Needed: the lid of a small battery-powered sound unit, 10,000 a year. It closes the unit, carries the loudspeaker and lets the voice out upward. Sizes are in mm from the centre of the joint plane, z up.

- Lower half: outline 80 × 56 with 9 corner radius. Its lip stands 1.5 high and 0.9 thick, 1.1 in from the outside.
- Four 2.2 × 16 tapping screws with 4.2 heads at (±32.5, ±20.5). The lower bosses end at z = 1.5.
- Speaker: 28 across, 5 deep, with a 2 wide rim; its cone must stay free.
- Plugs on the board reach z = 5.3 from y = 17 to 23.
- A loose M2 nut lies in an open seat at (31.5, −10.5), whose top is at z = −7.25. It must not lift out. The cell door's M2 screw comes up through it to z = −6.2.
- A socket in the rear wall (x = −40) at y = 11, 11.9 wide, reaches z = 2.1.
- Height available: 15.6. The mould opens along z.

The lid is an ABS shell with 2 mm walls, 14 mm high, injection moulded with everything facing up or down so that the mould needs no slides. The socket's window is a notch open at the joint.

The speaker sits at (0, −6), clear of the plugs. Its rim rests on a ledge 1 mm below the ceiling, which keeps the cone off the plastic, and a ring with a lead-in centres it for gluing. Above it are 37 holes of 2.3 mm, 154 mm² in all, inside the ledge.

The screws' heads sit 3.5 mm deep in counterbores, so nothing sharp stands out. Hollow bosses run down to meet the lower ones at z = 1.5, and the screws clamp boss to boss instead of bending the lid.

A hollow post reaches down to 0.15 mm above the nut's seat. It keeps the nut in place without glue, and its bore leaves room for the screw's end. The rebate round the rim clears the lip by 0.15 mm.

The model, in CadQuery:

```python
"""Upper housing. Here z = 0 is the underside of the whole unit, and the joint plane lies at z = 14."""

import math
import cadquery as cq

CASE_L, CASE_W, CASE_H, CASE_R, CASE_EDGE = 80, 56, 28, 9, 3
WALL, THIN_WALL, DRAFT, RIB_DRAFT = 2, 1.5, 1.5, 0.6
JOINT_Z, LIP_H, LIP_T, LIP_PLAY = 14, 1.5, 0.9, 0.15
CASE_SCREWS = [(x * 32.5, y * 20.5) for x in (1, -1) for y in (1, -1)]
BOSS_D = 4.8
SCREW_HOLE_D = 2.5
HEAD_BORE_D = 4.8
HEAD_SEAT_Z = 24.5
BAY_Y = -10.5
DOOR_SCREW_X = 31.5
DOOR_EAR_H = 3.5
NUT_H = 1.6
NUT_PLAY = 0.15
NUT_Z = DOOR_EAR_H + THIN_WALL
NUT_BOSS_Z = NUT_Z + NUT_H + NUT_PLAY
BOARD_T = 1.6
BOARD_AT = (0, 14.5, 9.7)
PH_PITCH = 2
PH_SIDE_H = 4.8
PH_SIDE_FRONT = 6.25
SOCKETS = {"cells": (16, 6, 2), "speaker": (5, 6, 2), "sensors": (PH_SIDE_FRONT - CASE_L / 2, -3.5, 5)}  # on the board: x, y, ways (JST PH)
WINDOW_W, WINDOW_PLAY = (SOCKETS["sensors"][2] + 0.95) * PH_PITCH, 0.15
SPEAKER_D = 28  # outside diameter
SPEAKER_RIM = 2  # width of the gasket on the rim
SPEAKER_AT, SPEAKER_STEP = (0, -6), 1
GRILLE_HOLE_D, GRILLE_PITCH = 2.3, 3.5
LEAD_Y, LEAD_Z = BOARD_AT[1] + SOCKETS["sensors"][1], BOARD_AT[2] + BOARD_T + PH_SIDE_H / 2  # the sensor plug's axis


def outline(inset):
    """The housing's rounded outline, drawn in by an inset."""
    return cq.Sketch().rect(CASE_L - 2 * inset, CASE_W - 2 * inset).vertices().fillet(CASE_R - inset)


def half_case(height, inset):
    """The upper half of the housing's outside, or of the room in it, from its rim on z = JOINT_Z to a height above."""
    return (
        cq.Workplane("XY", origin=(0, 0, JOINT_Z))
        .placeSketch(outline(inset))
        .extrude(height - inset, taper=DRAFT)
        .faces(">Z")
        .edges()
        .fillet(CASE_EDGE - inset)
    )


def block(at, length, width, low, high):
    """A drafted block that has its sizes at high, and widens toward low."""
    grow = 2 * (high - low) * math.tan(math.radians(RIB_DRAFT))
    return cq.Workplane("XY", origin=(*at, low)).rect(length + grow, width + grow).extrude(high - low, taper=RIB_DRAFT)


def peg(at, d, root, tip):
    """A drafted boss or cored hole that is d across at its tip."""
    height = abs(tip - root)
    cone = cq.Solid.makeCone(
        d / 2 + height * math.tan(math.radians(RIB_DRAFT)),
        d / 2,
        height,
        cq.Vector(*at, root),
        cq.Vector(0, 0, math.copysign(1, tip - root)),
    )
    return cq.Workplane(obj=cone)


def window():
    """The notch for the sensor socket, in the rear wall."""
    return block((-CASE_L / 2, LEAD_Y), 6, WINDOW_W + 2 * WINDOW_PLAY, JOINT_Z - LIP_H, LEAD_Z + PH_SIDE_H / 2 + WINDOW_PLAY)


def lid_room():
    """The room in the upper housing, with the rebate for the lip and the notch for the sensor socket."""
    skirt = WALL - LIP_T - LIP_PLAY
    rebate = cq.Workplane("XY", origin=(0, 0, JOINT_Z)).placeSketch(outline(skirt)).extrude(LIP_H + 0.2)
    return half_case(CASE_H - JOINT_Z, WALL).union(rebate).union(window())


ceiling = CASE_H - WALL
lid = half_case(CASE_H - JOINT_Z, 0).cut(lid_room())
for at in CASE_SCREWS:
    lid = (
        lid.union(peg(at, HEAD_BORE_D + 2.4, ceiling, HEAD_SEAT_Z - THIN_WALL))
        .union(peg(at, BOSS_D, HEAD_SEAT_Z, JOINT_Z + LIP_H))
        .cut(peg(at, SCREW_HOLE_D, JOINT_Z + LIP_H, HEAD_SEAT_Z))
        .cut(peg(at, HEAD_BORE_D, CASE_H, HEAD_SEAT_Z))  # the screw's counterbore
    )

# a hollow post keeps the door's nut in its hexagon
lid = lid.union(peg((DOOR_SCREW_X, BAY_Y), BOSS_D, ceiling, NUT_BOSS_Z + NUT_PLAY))
lid = lid.cut(peg((DOOR_SCREW_X, BAY_Y), SCREW_HOLE_D, NUT_BOSS_Z + NUT_PLAY, ceiling))

# the speaker's seat, with a lead-in
r, rim = SPEAKER_D / 2 + 0.15, ceiling - SPEAKER_STEP
seat = (
    cq.Workplane("XZ", origin=(*SPEAKER_AT, 0))
    .polyline([(r - SPEAKER_RIM, ceiling), (r - SPEAKER_RIM, rim), (r, rim), (r, rim - 1.4), (r + 0.3, rim - 1.8), (r + 1.2, rim - 1.8), (r + 1.25, ceiling)])
    .close()
    .revolve(360, (0, 0, 0), (0, 1, 0))
)
lid = lid.union(seat)

# the grille
lid = lid.cut(cq.Workplane("XY", origin=(*SPEAKER_AT, ceiling)).circle(GRILLE_HOLE_D / 2).extrude(WALL))
for ring in (1, 2, 3):
    lid = lid.cut(
        cq.Workplane("XY", origin=(*SPEAKER_AT, ceiling))
        .polarArray(ring * GRILLE_PITCH, 0, 360, 6 * ring)
        .circle(GRILLE_HOLE_D / 2)
        .extrude(WALL)
    )

result = lid
```
